This is the rear cover of a small drone's camera, which tilts 90 degrees up and down from the handset. It closes the housing and turns close to the drone's nose wall. Datum: middle of the tilt axis; x left, +y to the rear, z up; millimetres.

- Front half: joint at y 0, outline 22 x 20.6 with 2.6 corners. Its screw bosses are at (x, z) = (6.3, 4.4) and (−6.3, −4.4), for 1.4 x 5 screws with heads 2.7 across. They need 3.9 of thread.
- Nose wall: 11.1 behind the axis. Cheeks at x ±11.4.
- Camera module: 8 x 8, glued into the front half, its back at y −2.5. It must not be able to come loose backward.
- Right bearing: bore 5.6, at x −11.5 to −12.4; a 1.4 lead leaves through it.
- Left: half of the grip on a diamond peg, 4.64 (z) x 3.64 (y), from x 11.25 to 8.3.
- 30 N from the front passes through the bearings.
- 50,000 a year, outdoors.

The nose wall shapes this cover. Whatever passes it must stay inside 11.1 mm, so the sections shrink from 22 x 20.6 mm at the joint to 17.5 x 7 mm at y 10. That keeps the skin about 10.6 mm from the axis and still leaves room behind the camera.

It is moulded in ABS with 1.1 mm walls. The screws sink in two 3.1 mm wells, down to 1.1 mm from the joint: 5 − 1.1 gives the 3.9 mm of thread, and no head shows above the curve. Pins in the mould form the wells.

On the right stands half of a 5.4 mm trunnion, with half of a 3.2 mm bore for the lead. On the left a solid block carries half of the diamond seat, a shade tighter than the peg.

Two 1.6 mm pins reach forward to 0.3 mm behind the module. They don't press on it, but stop it if the glue lets go.

The part in FreeCAD (millimetres):

```python
"""Camera back."""

import math
import FreeCAD as App
import Part
from FreeCAD import Vector

WALL = 1.1  # of all shells
CLEAR_D = 1.7
HEAD_ROOM_D = 3.1
CAMERA_BACK = ((0, 22, 20.6, 2.6), (1.6, 21.92, 20.45, 2.6), (4, 21.7, 19.6, 2.6), (7.6, 20.4, 14.6, 2.5), (10, 17.5, 7, 2.2))  # y, width, height, corner
CAMERA_FRONT = ((0, 22, 20.6, 2.6), (-3.2, 21.85, 20.4, 2.6), (-7.2, 19.6, 13.6, 2.6))
BARREL_L = 12
SENSOR_Y = (-6, -2.5)
CAMERA_SCREWS = ((6.3, 4.4), (-6.3, -4.4))  # x, z
JOURNAL_D = 5.4
TRUNNION_BORE = 3.2
PEG, PEG_X = (2.3, 1.8), 8  # half diagonals of the gear's peg, along the parting and across it
SEAT_RUN_OUT = 0.1  # the peg's seat runs out through the drafted inner face of its block
COLLAR_T = 0.25
GEAR_X = 12.95


def slope(degrees):
    return math.tan(math.radians(degrees))


def peg_section():
    """A diamond, so that the gear fits only with its teeth in time."""
    along, across = PEG
    return [(along, 0), (0, across), (-along, 0), (0, -across)]


def rounded_rectangle(y, w, h, r):
    """A wire across the y axis, centred on it."""
    edges = []
    last = Vector(w / 2, y, -h / 2 + r)
    for sx, sz, start in ((1, 1, 0), (-1, 1, 90), (-1, -1, 180), (1, -1, 270)):
        cx, cz = sx * (w / 2 - r), sz * (h / 2 - r)
        a, b, c = [
            Vector(cx + r * math.cos(math.radians(t)), y, cz + r * math.sin(math.radians(t)))
            for t in (start, start + 45, start + 90)
        ]
        edges.append(Part.LineSegment(last, a).toShape())
        edges.append(Part.Arc(a, b, c).toShape())
        last = c
    return Part.Wire(edges)


def camera_form(rows, inset):
    sections = []
    for y, w, h, r in rows:
        share = y / rows[-1][0]
        sections.append(rounded_rectangle(
            y - inset * share ** 2,
            w - 2 * inset * (1 - 0.2 * share),
            h - 2 * inset * (1 - 0.45 * share ** 2),
            r - inset,
        ))
    return Part.makeLoft(sections, True, False, False, 8)


def along_y(places, root, tip, d, draft=0.5):
    """Bosses or holes of the camera halves, at places (x, z)."""
    way, length = math.copysign(1, tip - root), abs(tip - root)
    shapes = []
    for x, z in places:
        base, direction = Vector(x, root, z), Vector(0, way, 0)
        if draft:
            shapes.append(Part.makeCone(d / 2 + length * slope(draft), d / 2, length, base, direction))
        else:
            shapes.append(Part.makeCylinder(d / 2, length, base, direction))
    return shapes


def gear_block():
    """Carries the seat of the gear, down to the wall."""
    sections = []
    for y, g in ((0, 0), (BARREL_L, 0.4)):
        x, dx, dz = PEG_X + 3, (6 + g) / 2, (JOURNAL_D + g) / 2
        sections.append(Part.makePolygon([
            Vector(x - dx, y, -dz),
            Vector(x + dx, y, -dz),
            Vector(x + dx, y, dz),
            Vector(x - dx, y, dz),
            Vector(x - dx, y, -dz),
        ]))
    return Part.makeLoft(sections, True, True)


def camera_hubs(body):
    """Half of the hollow trunnion on the right, and of the seat of the gear on the left."""
    side = CAMERA_FRONT[0][1] / 2
    hubs = [
        Part.makeCylinder(d / 2, x1 - x0, Vector(x0, 0, 0), Vector(1, 0, 0))
        for x0, x1, d in (
            (side - 0.8, side + COLLAR_T, JOURNAL_D + 2),
            (-side - COLLAR_T, -side + 0.8, JOURNAL_D + 2),
            (-GEAR_X, -side, JOURNAL_D),
        )
    ]
    hubs = hubs[0].fuse(hubs[1:]).cut(Part.makeBox(30, 9, 18, Vector(-15, -9, -9)))
    body = body.fuse(hubs.removeSplitter()).removeSplitter()

    bore = Part.makeCylinder(TRUNNION_BORE / 2, 5, Vector(-side - 2.5, 0, 0), Vector(1, 0, 0))
    points = [Vector(PEG_X - SEAT_RUN_OUT, across, along) for along, across in peg_section()]
    seat = Part.Face(Part.makePolygon(points + points[:1])).extrude(Vector(4, 0, 0))
    return body.cut(bore).cut(seat)


def make_camera_back():
    depth = CAMERA_BACK[-1][0]
    room = camera_form(CAMERA_BACK, WALL)
    room = room.cut(gear_block())
    room = room.cut(along_y(CAMERA_SCREWS, depth, 0, HEAD_ROOM_D + 2))

    back = camera_form(CAMERA_BACK, 0).cut(room)
    back = camera_hubs(back)
    back = back.cut(along_y(CAMERA_SCREWS, depth + 1, WALL, HEAD_ROOM_D))
    back = back.cut(along_y(CAMERA_SCREWS, WALL, 0, CLEAR_D, 0))
    back = back.fuse(along_y([(2, -2), (-0.6, 2.6)], depth - 0.6, SENSOR_Y[1] + 0.3, 1.6))  # stops behind the glued sensor
    return back.removeSplitter()


result = make_camera_back()
Part.show(result)
```
